A 0.65 kg indoor robot car steers by driving its left and right wheels at different speeds, so its tyres scrub sideways in every turn. Design the tyre; 40,000 a year are needed.

- The rigid plastic rim has two seats 49.5 mm in diameter, from 10.2 to 12.8 mm either side of the wheel's mid-plane. Between them stands a band 51.2 mm in diameter.
- The axle is 33 mm above the floor.
- Bolt heads stand 13.7 mm inboard of the mid-plane, out to a radius of 25 mm.
- Load: 1.6 N in normal use, 15 N when the car is set down hard. The drive gives up to 0.08 N m at 200 rpm or less.
- Floors are smooth, with cable covers 8 mm high.
- Pupils fit and replace it by hand, without glue.

Grip and a fit by hand both point to soft rubber. Natural rubber is pressed in a mould with a core and four tread segments.

The beads are moulded to a radius of 23.95 mm and stretch 3.3 % onto the 24.75 mm seats. Their inner faces stand 0.05 mm outside the rim's raised band, which keeps them from walking sideways in a turn.

Between the beads the tyre is hollow, with a 2.1 mm wall under the middle of the tread, so it can give over an edge. The core can still come out: the beads stretch about 26 % over its largest radius of 30.2 mm, which rubber allows.

The tread is crowned to the 33 mm radius. It has 24 rows, each a chevron of two blocks with a rectangular block on either shoulder. The blocks are only 0.7 mm high, so they pull out of the segments even near the joints, where the segment draws at an angle to them.

The model, in CadQuery:

```python
"""Tyre."""

import cadquery as cq

TYRE_R, TYRE_W, TYRE_WALL = 33, 26, 2.1
SHOULDER_R, SHOULDER_Z = 30.3, 11.6
TREAD_ROWS, TREAD_DEPTH, TREAD_BLOCK, TREAD_SLANT = 24, 0.7, 5.8, 3.4
BEAD_STRETCH = 0.8
RIM_R = 24.75
RIM_HALF = 12.8
BAND_HALF = 10.2


def tyre_section(lift, half_width):
    """The three points of the crown's arc."""
    return (SHOULDER_R + lift, -half_width), (TYRE_R + lift, 0), (SHOULDER_R + lift, half_width)


bead_r, bead_in, bead_out = RIM_R - BEAD_STRETCH, BAND_HALF + 0.05, RIM_HALF - 0.2
crown = tyre_section(-TREAD_DEPTH, SHOULDER_Z)
lining = (28, -bead_in), (TYRE_R - TREAD_DEPTH - TYRE_WALL, 0), (28, bead_in)
half, slant = TREAD_BLOCK / 2, TREAD_SLANT / 2

# one row: a chevron of two blocks, and a block on each shoulder
pattern = cq.Workplane("YZ").workplane(offset=RIM_R + 3)
for s in (-1, 1):
    pattern = pattern.polyline(
        [(-half - slant, s * 1), (half - slant, s * 1), (half + slant, s * 5.6), (-half + slant, s * 5.6)]
    ).close()
pattern = (
    pattern.pushPoints([(slant, -8.9), (slant, 8.9)])
    .rect(TREAD_BLOCK, 5)
    .extrude(TYRE_R - RIM_R)
)

top, root = tyre_section(0, SHOULDER_Z), tyre_section(-2 * TREAD_DEPTH, SHOULDER_Z)
band = (
    cq.Workplane("XZ")
    .moveTo(*top[0])
    .threePointArc(top[1], top[2])
    .lineTo(*root[2])
    .threePointArc(root[1], root[0])
    .close()
    .revolve(360, (0, 0), (0, 1))
)
for s in (-1, 1):  # the groove inside the shoulder blocks opens outward
    groove = (
        cq.Workplane("XZ")
        .polyline([(30, s * 5.8), (34, s * 5.8), (34, s * 8.2), (30, s * 6.4)])
        .close()
        .revolve(360, (0, 0), (0, 1))
    )
    band = band.cut(groove)

# the band's seam is turned away from the row
row = band.rotate((0, 0, 0), (0, 0, 1), 180).intersect(pattern)
tread = cq.Workplane("XY").polarArray(0, 0, 360, TREAD_ROWS).eachpoint(row.val())

tyre = (
    cq.Workplane("XZ")
    .moveTo(*crown[0])
    .threePointArc(crown[1], crown[2])
    .threePointArc((26.5, TYRE_W / 2), (bead_r, bead_out))
    .lineTo(bead_r, bead_in)
    .lineTo(*lining[2])
    .threePointArc(lining[1], lining[0])  # hollow
    .lineTo(bead_r, -bead_in)
    .lineTo(bead_r, -bead_out)
    .threePointArc((26.5, -TYRE_W / 2), crown[0])
    .close()
    .revolve(360, (0, 0), (0, 1))
    .union(tread)
)

result = tyre
```
